The camera crew needs a push button at the head's base that stops the gimbal motors. Its holder sits on a fixed housing, 74 across up to height 1128 above ground and 100 across above that, whose foot flange ends at 1076. M4 threads are ready in the housing at height 1090, on the +x and −y sides. The sealed button has a 12 mm body 8 long and a 14 mm head that stands 2 proud; it faces −y at x 32, height 1145. Its lead enters the housing through a 6 mm hole at −33° from x, height 1118. Expect sun, rain and a firm thumb. Twelve holders a year.

The holder has to fit two different diameters and hide a lead, which is simple to print and awkward to machine. ASA stands the sun.

The lower block, height 1080 to 1126, is hollowed to 74.1 and wraps one corner of the neck. Two screws at right angles pull it home, through about 9 mm of plastic each. A panel rises from it to 1160 against the wider part, hollowed to 100.4, so a thumb's push goes straight into the housing.

The button sits in a 12.4 mm bore, bedded in sealant. A recess 20 across and 2 deep brings its head level with the panel, which makes a chance knock less likely to press it. Behind the bore, a shaft 6 mm wide leads the wires down to the housing's hole. Rain runs in behind the panel, through a seam of 0.2 mm. A closed floor at 1114, only 1 mm below the hole's lower edge, would let that water spill into the housing. So the shaft goes down to 1108, 7 mm below that edge, and has a 4 mm drain through its 2 mm front wall at height 1109, which cuts 1 mm below the floor. The lead is fitted with a loop that hangs below the hole, so that drops fall off it. The side knob, ribs and two shallow round recesses complete the outside.

The model, in CadQuery:

```python
"""Connector pod."""

import cadquery as cq

CLEAR = {3: 3.4, 4: 4.5, 5: 5.5, 6: 6.6, 8: 9}
PAN_BODY = (100, 1128)
PAN_NECK = 74
POD_Z = (1080, 1126)
POD_PANEL_Z, POD_BUTTON, POD_WAY = 1160, (32, -52, 1145), (-33, 1118)  # the button that stops the gimbal's motors; the way for its lead into the pan body


def disc(diameter, z0, z1):
    """A round boss, or a round recess, from z0 to z1."""
    return cq.Workplane("XY", origin=(0, 0, z0)).circle(diameter / 2).extrude(z1 - z0)


def block(xs, ys, zs, radius=0):
    """A pad or a pocket with round upright corners."""
    body = cq.Workplane("XY", origin=(xs[0], ys[0], zs[0])).box(
        xs[1] - xs[0], ys[1] - ys[0], zs[1] - zs[0], centered=False
    )
    return body.edges("|Z").fillet(radius) if radius else body


def holes(diameter, depth, y, *spots):
    """Holes at each (x, z), from y inward along +y."""
    return cq.Workplane("XZ", origin=(0, y, 0)).pushPoints(spots).circle(diameter / 2).extrude(-depth)


def make_connector_pod():
    pod = (
        cq.Workplane("XY", origin=(0, 0, POD_Z[0]))
        .polyline([(-30, -24), (-30, -46), (46, -46), (46, 30), (24, 30)])
        .close()
        .extrude(POD_Z[1] - POD_Z[0])
    )
    for x, y, radius in [(-30, -46, 4), (46, -46, 12), (46, 30, 4)]:
        corner = cq.selectors.NearestToPointSelector((x, y, sum(POD_Z) / 2))
        pod = pod.edges("|Z").edges(corner).fillet(radius)

    pod = (
        pod.union(block((18, 58), (-40, -20), (POD_Z[1] - 14, POD_Z[1]), 3))
        .union(block((-16, 46), (-54, -24), (POD_Z[1] - 4, POD_PANEL_Z), 5))  # button panel
        .union(block((-10, 6), (-55.5, -53), (POD_BUTTON[2] - 4, POD_BUTTON[2] + 10)))  # its pad and the rib under it
        .union(block((-11, 18), (-55, -53), (POD_Z[1] + 4, POD_Z[1] + 7)))
        .union(cq.Workplane("YZ", origin=(42, -30, POD_Z[0] + 22)).circle(14 / 2).extrude(14))  # side knob
        .cut(disc(PAN_NECK + 0.1, *POD_Z))
        .cut(disc(PAN_BODY[0] + 0.4, POD_Z[1], POD_PANEL_Z))
    )

    x, y, z = POD_BUTTON
    return (
        pod.cut(holes(20, 2, y - 2, (x, z)))
        .cut(holes(12.4, 12, y, (x, z)))  # the button is bedded in sealant
        .cut(block((x - 4, x + 2), (-44, -16), (POD_WAY[1] - 10, z + 3)))  # the lead hangs in a loop here, below its way
        .cut(holes(4, 4, -46, (x - 1, POD_WAY[1] - 9)))  # drain, cut 1 below the shaft's floor
        .cut(holes(CLEAR[4], 10, -46, (0, POD_Z[0] + 10)))
        .cut(cq.Workplane("YZ", origin=(46, 0, POD_Z[0] + 10)).circle(CLEAR[4] / 2).extrude(-10))
        .cut(holes(12, 3, -46, *((x, POD_Z[1] - 14) for x in (-16, 2))))
    )


result = make_connector_pod()
```
